- Keeps fingers and spatter out of the mesh between a drive pinion and a large toothed sector.
- Datum: the pinion's axis at the mounting plate's face. "Out" points away from the sector's centre, "across" is square to it.
- Pinion: 76 mm over its teeth, reaching 72 mm from the plate.
- Sector: 350 mm tip radius, centre 380 mm inward, between 54 and 69 mm from the plate. It must pass freely. With the cradle level, one end of it stands 37 mm across from the datum.
- A moving cradle tube sweeps by 81 mm from the plate.
- Screw heads on the plate: 13 mm wide, on a 95 mm circle, at 75, 165, 255 and 345 degrees from "out".
- Plate threads: M6, 4 mm inward and 32 mm out, each 71 mm to both sides.
- A separate baffle closes the gap between sector and plate, up to 49 mm from the plate.
- No load but a knock; 40 a year.

The space is tight in depth: the pinion ends 72 mm from the plate and the cradle passes at 81 mm. A sheet hood 76 mm deep fits between them, with 2.5 mm inside and 5 mm outside. That calls for thin metal, so I use 1.5 mm DC01, laser-cut and folded.

The hood is 88 × 116 mm, set 14 mm outward of the pinion. This clears the screw heads by 4 mm and the teeth by 18 mm. Three sides have walls, and the fourth is open for the sector.

On that open side the front sheet runs on as a visor, 25 mm past the sector's tips, so the point where the teeth meet is covered. Its corners are rounded by 10 mm.

The guard keeps fingers out only where the sector fills its open side. With the cradle level, a sector that ends 37 mm across from the pinion's axis stops inside the hood's 58 mm, and past its end a 25 mm opening between baffle and visor lets a finger reach the teeth. The hood can't close that opening, because the sector sweeps through it at other tilts. So I ask the sector's designer for three more teeth at that end. They add 38 mm: the sector then ends 75 mm across, 17 mm past the hood's side, and fills the opening at every tilt, but for about 5 mm on each face. The hood suits that sector as it is; with the shorter one it must not be used.

Two walls end in 22 mm lips turned outward, with four 6.6 mm holes for the screws.

The model, in CadQuery:

```python
"""Pinion guard. Open toward the sector; the visor reaches past the mesh.

Origin on the front sheet's outside, 76 mm from the plate and 14 mm outward of the pinion's axis; x points out, and z toward the plate.
"""

import math

import cadquery as cq

CLEAR = {4: 4.5, 5: 5.5, 6: 6.6, 8: 9, 10: 11, 12: 13.5}
SHEET_T = 1.5
HOOD_W = 88
HOOD_H = 116
HOOD_DEPTH = 76
HOOD_LIP = 22
HOOD_LIP_L = 60
HOOD_VISOR = 25
HOOD_SCREWS = [(x, side * (HOOD_H / 2 + 13)) for x in (-18, 18) for side in (-1, 1)]

BEND_R = 2 * SHEET_T  # outside; the inside radius is SHEET_T
RIGHT_L = HOOD_H - 2 * SHEET_T - 0.5
SIDE_L = HOOD_W - 2 * SHEET_T - 0.5


def bend_profile(plane, x, y, x_sign, y_sign):
    """A quarter ring of sheet about (x, y), in the quadrant given by the signs."""
    diagonal = math.sqrt(0.5)
    outer, inner = BEND_R, SHEET_T
    return (
        plane.moveTo(x, y + y_sign * outer)
        .threePointArc((x + x_sign * outer * diagonal, y + y_sign * outer * diagonal), (x + x_sign * outer, y))
        .lineTo(x + x_sign * inner, y)
        .threePointArc((x + x_sign * inner * diagonal, y + y_sign * inner * diagonal), (x, y + y_sign * inner))
        .close()
    )


# What stays flat between the bends
right = HOOD_W / 2 - BEND_R
top = HOOD_H / 2 - BEND_R
base = cq.Workplane("XY", origin=(-HOOD_W / 2, 0, 0)).box(
    right + HOOD_W / 2, 2 * top, SHEET_T, centered=(False, True, False)
)

# Right wall
right_bend = bend_profile(cq.Workplane("XZ"), right, BEND_R, 1, -1).extrude(top, both=True)
right_wall = cq.Workplane("XY", origin=(HOOD_W / 2 - SHEET_T, 0, BEND_R)).box(
    SHEET_T, RIGHT_L, HOOD_DEPTH - BEND_R, centered=(False, True, False)
)

# Top wall with its lip outward; the bottom one mirrors it
side_bend = bend_profile(cq.Workplane("YZ", origin=(-SIDE_L / 2, 0, 0)), top, BEND_R, 1, -1).extrude(right + SIDE_L / 2)
side_wall = cq.Workplane("XY", origin=(0, HOOD_H / 2 - SHEET_T, BEND_R)).box(
    SIDE_L, SHEET_T, HOOD_DEPTH - 2 * BEND_R, centered=(True, False, False)
)
lip_start = HOOD_H / 2 + SHEET_T
lip_bend = bend_profile(cq.Workplane("YZ"), lip_start, HOOD_DEPTH - BEND_R, -1, 1).extrude(HOOD_LIP_L / 2, both=True)
lip = cq.Workplane("XY", origin=(0, lip_start, HOOD_DEPTH - SHEET_T)).box(
    HOOD_LIP_L, HOOD_LIP - SHEET_T, SHEET_T, centered=(True, False, False)
)
side = side_bend.union(side_wall).union(lip_bend).union(lip)

visor = (
    cq.Workplane("XY", origin=(-HOOD_W / 2 - HOOD_VISOR, 0, 0))
    .box(HOOD_VISOR, HOOD_W, SHEET_T, centered=(False, True, False))
    .edges("|Z and <X")
    .fillet(10)
)

screw_holes = cq.Workplane("XY").pushPoints(HOOD_SCREWS).circle(CLEAR[6] / 2).extrude(2 * HOOD_DEPTH)

guard = (
    base.union(right_bend)
    .union(right_wall)
    .union(side)
    .union(side.mirror("XZ"))
    .union(visor)
    .cut(screw_holes)
)

result = guard
```
